A quadcopter's battery, up to 28 mm wide, is strapped down on a flat anodised deck and must not slide or chafe. We need the layer between them, 10,000 a year.

Take the deck's centre as datum, y forward. Strap brackets stand on both sides, with inner faces at x = ±14.2 from y = -11.6 to 11.6. Flush screw heads, 4.5 mm across, lie at (0, 18) and (0, -18) and must stay within a key's reach. Another, at (0, -46.7), must stay uncovered, as must the battery socket behind it. The deck narrows to 12.1 mm wide at y = -40.7. Its edges there are arcs of 34.6 mm radius about (±40.7, -40.7), which blend into the rotor arms at 6 mm radius in front of y = -24.9; they have a 0.3 mm chamfer. An action camera's base screws down at (0, 31.8).

Strap and a hard landing together press down with 150 N. Use is outdoors, in dry weather.

The pad needs grip and some give, and it is flat, so it is die cut from 2 mm self-adhesive CR rubber strip. The adhesive saves any fastener under the battery.

It is 27.6 mm wide, which leaves 0.4 mm to each bracket. Behind about y = -15 it tapers as the deck narrows, and it ends at y = -42.6, 1.8 mm short of the rear screw's head. Its sides there are arcs of 35.4 mm radius about (±40.7, -40.7), which keep it at least 0.8 mm inside the deck's edge. A taper in straight lines, through (±8.2, -28), would hang over that edge by up to 1.3 mm near (±11.8, -24.5) and by 0.4 mm at y = -34, where the bare adhesive would gather dirt and the edge could start to peel. The front edge, at y = 17.5, leaves the camera base's place free.

A 4.5 mm hole bares the screw at y = -18. The same circle at y = 18 runs over the front edge and becomes a notch. Corners are rounded, at 7 mm in front, so that they don't start to peel.

The area is about 1,300 mm², so 150 N gives 0.12 MPa, a light load for rubber.

The model, in OpenSCAD:

```openscad
// Battery pad.

$fn = 96;

STACK_PITCH = 25.5;  // the standard square of flight boards and video units, here turned 45 degrees
STACK_R = STACK_PITCH * cos(45);
WHEELBASE = 115;
WAIST_R = 34.6;  // the deck's edges at its waist are arcs about the rotors' axes
PAD_T = 2;
PAD_HOLE = 4.5;
PAD_INSET = 0.8;
PAD_X = 13.8;  // half the pad's width
PAD_FRONT = 17.5;
PAD_REAR = -42.6;
FRONT_R = 7;  // corner radii, from front to rear
SIDE_R = 8;
REAR_R = 4;
STEPS = 32;  // facets of each arc in the outline
eps = 0.01;

// about the rear rotors' axes, to stay inside the deck's edge
rotor = WHEELBASE / 2 * [cos(45), -sin(45)];
waist = WAIST_R + PAD_INSET;

// centres of the corner arcs that run into the waist
side = [PAD_X - SIDE_R,
        rotor[1] + sqrt(pow(waist + SIDE_R, 2) - pow(rotor[0] - PAD_X + SIDE_R, 2))];
rear = [rotor[0] - sqrt(pow(waist + REAR_R, 2) - pow(PAD_REAR + REAR_R - rotor[1], 2)),
        PAD_REAR + REAR_R];

// where the waist begins and ends, as angles about the rotor
side_a = atan2(side[1] - rotor[1], side[0] - rotor[0]);
rear_a = atan2(rear[1] - rotor[1], rear[0] - rotor[0]);

// Points on an arc from angle a to b, without the first and last few if skip is set.
function arc(centre, r, a, b, skip = 0) =
    [for (i = [skip : STEPS - skip])
        let (t = a + (b - a) * i / STEPS) centre + r * [cos(t), sin(t)]];

// A symmetric outline from the corners of its right half.
function whole(half) =
    concat(half, [for (i = [len(half) - 1 : -1 : 0]) [-half[i][0], half[i][1]]]);

module outline() {
    polygon(whole(concat(
        arc([PAD_X - FRONT_R, PAD_FRONT - FRONT_R], FRONT_R, 90, 0),
        arc(side, SIDE_R, 0, side_a - 180),
        arc(rotor, waist, side_a, rear_a, skip = 1),
        arc(rear, REAR_R, rear_a - 180, -90)
    )));
}

module battery_pad() {
    linear_extrude(PAD_T)
        offset(r = 1) offset(delta = -1)  // rounds the corners beside the front notch
            difference() {
                outline();
                for (y = [STACK_R, -STACK_R])  // over the stack's screws
                    translate([0, y]) circle(d = PAD_HOLE);
            }
}

battery_pad();
```
